A nylon tail-rotor blade, 4.4 mm thick and 22 mm wide at its root, has to be held in a metal fork whose slot is 13.2 mm wide, by a 5 mm shoulder screw through the root's 8.1 mm hole. What fills the space between screw, blade and fork must pass on the blade's pull of about 950 N at 5,785 rpm, and let the fork be screwed up tight without crushing the nylon. It works outdoors in spray; there are two blades on each of 150 machines a year.

Nylon creeps under a clamped screw, so metal should carry the clamping from cheek to cheek. I use two equal flanged bushes per blade, one from each side. They meet in the middle of the root and together measure 13.2 mm, the width of the slot. One flanged piece couldn't hold both faces of the blade.

The barrel is 8 mm across and 2.3 mm long. On 4.4 mm of nylon the pull gives 950 / (8 × 4.4) = 27 MPa, where a bare 5 mm screw would give 43. The two barrels are 0.2 mm longer than the root is thick, which leaves 0.1 mm at each face for adhesive and keeps the clamping off the blade.

The 16 mm flange steadies the blade and stays within its 22 mm root. Bushes are turned from 6061-T6 bar, and the 5 mm bore is reamed for the shoulder screw.

CAD program (OpenSCAD, mm):

```openscad
// Tail bush.

$fn = 96;

LEAD_IN = 0.4;
TAIL_SLOT = 13.2;
TAIL_BLADE_T = 4.4;
TAIL_BOLT_D = 5;
TAIL_BUSH_D = 8;
TAIL_FLANGE_D = 16;

under = TAIL_BLADE_T / 2 + 0.1;
top = TAIL_SLOT / 2;

// Revolves corners [diameter, z] about the z axis.
module turned(profile) {
    rotate_extrude()
        polygon([for (c = profile) [c[0] / 2, c[1]]]);
}

turned([
    [TAIL_BOLT_D, 0],
    [TAIL_BUSH_D - 0.4, 0],
    [TAIL_BUSH_D, 0.2],
    [TAIL_BUSH_D, under],
    [TAIL_FLANGE_D, under],
    [TAIL_FLANGE_D, top - LEAD_IN],
    [TAIL_FLANGE_D - 2 * LEAD_IN, top],
    [TAIL_BOLT_D, top]
]);
```
